- A guide for an 11.5 mm bundle of wires through the middle of a robot's forearm drive, which keeps the grease off them.
- Datum: front face of the hub's 11 mm web. The hub has a 32 mm bore and turns with the forearm; this part is fixed in it.
- Behind the web it passes a gear wheel with a 32 mm bore that spins at up to about 3,500 rpm.
- A 30 × 40 × 7 lip seal in the fixed motor plate runs on it, 97 to 104 mm behind the datum.
- The motor plate's rear face is 115 mm behind the datum, and the wires must leave beyond it.
- The forearm turns 200° each way at up to 70 rpm, and the wires twist with it.
- 300 a year.

The seal sets the outside at 30 mm, which leaves 1 mm all round to the spinning wheel. A 2 mm wall gives a 26 mm bore, more than twice the bundle, so the wires can twist freely.

The lip would wear a groove in soft metal, so the tube is C45, with its track hardened and then ground together with the seat.

At the hub the outside steps up to 32 mm with 0.03 mm of interference over the web's 11 mm. A 40 mm collar, 4 mm thick, stops the pressing at the right depth. The other end lies 125 mm behind the datum, 10 mm past the motor plate. It has a slim taper outside for the seal's lip, but this starts at 28.6 mm, and a lip for a 30 mm shaft wants about 27.5 mm or less, so the bare end can catch it. A taper down to 27.5 mm would leave only 0.15 mm of wall beside the flare inside. The liner is therefore fitted with a greased plastic nose plugged into this end, which widens smoothly from 25 to 28.6 mm and is drawn out behind once the lip is on the track.

Both mouths flare inside, the collar's to 32 mm, so that no sharp edge meets the moving wires. The whole shape is turned.

The part in build123d (millimetres):

```python
"""J4 liner. z runs forward along the forearm, and the datum, the front face of the hub's web, is at z = 276."""

from build123d import *

LEAD_IN = 0.5
TIGHT = 0.03
HUB_X = 265
HUB_WEB = 11
LINER_SEAT = 32
LINERS = {"J4": (30, 2, 125), "J5": (20, 3, 106), "J6": (10, 3, 122.5)}  # outside diameter, wall, length


def spun(profile, plane=Plane.XY):
    """A profile of (radius, height) revolved about the plane's normal."""
    return plane * Solid.revolve(Face(Wire.make_polygon([(r, 0, z) for r, z in profile])), 360, Axis.Z)


TURNED = {}


def steps(*runs):
    """(diameter, from, to) runs as profile points."""
    return [(d / 2, z) for d, z0, z1 in runs for z in (z0, z1)]


def broken(outside, inside=None, edge=LEAD_IN):
    """The closed profile of a turned piece, with its square outer corners chamfered where both sides are over 2.2 times the chamfer."""
    loop = outside + (inside or [(0, outside[0][1]), (0, outside[-1][1])])[::-1]
    points = []
    for a, b, c in zip(loop[-1:] + loop, loop, loop[1:] + loop[:1]):
        u, v = Vector(b) - Vector(a), Vector(c) - Vector(b)
        if b[0] and u.normalized().cross(v.normalized()).Z > 0.99 and min(u.length, v.length) > 2.2 * edge:
            points += [tuple(Vector(b) - u.normalized() * edge)[:2], tuple(Vector(b) + v.normalized() * edge)[:2]]
        else:
            points.append(b)
    return points


def turn(folder, outside, inside=None):
    TURNED[folder] = broken(outside, inside)
    add(spun(TURNED[folder]))


(d, wall, length), top = LINERS["J4"], HUB_X + HUB_WEB
low, inside = top - length, d - 2 * wall
with BuildPart() as p:
    turn("j4_liner", [(d / 2 - 0.7, low), *steps((d, low + 2.5, HUB_X), (LINER_SEAT + TIGHT, HUB_X, top), (40, top, top + 4))],
         [(inside / 2 + 0.6, low), *steps((inside, low + 2, top)), (inside / 2 + 3, top + 4)])

result = p.part
```
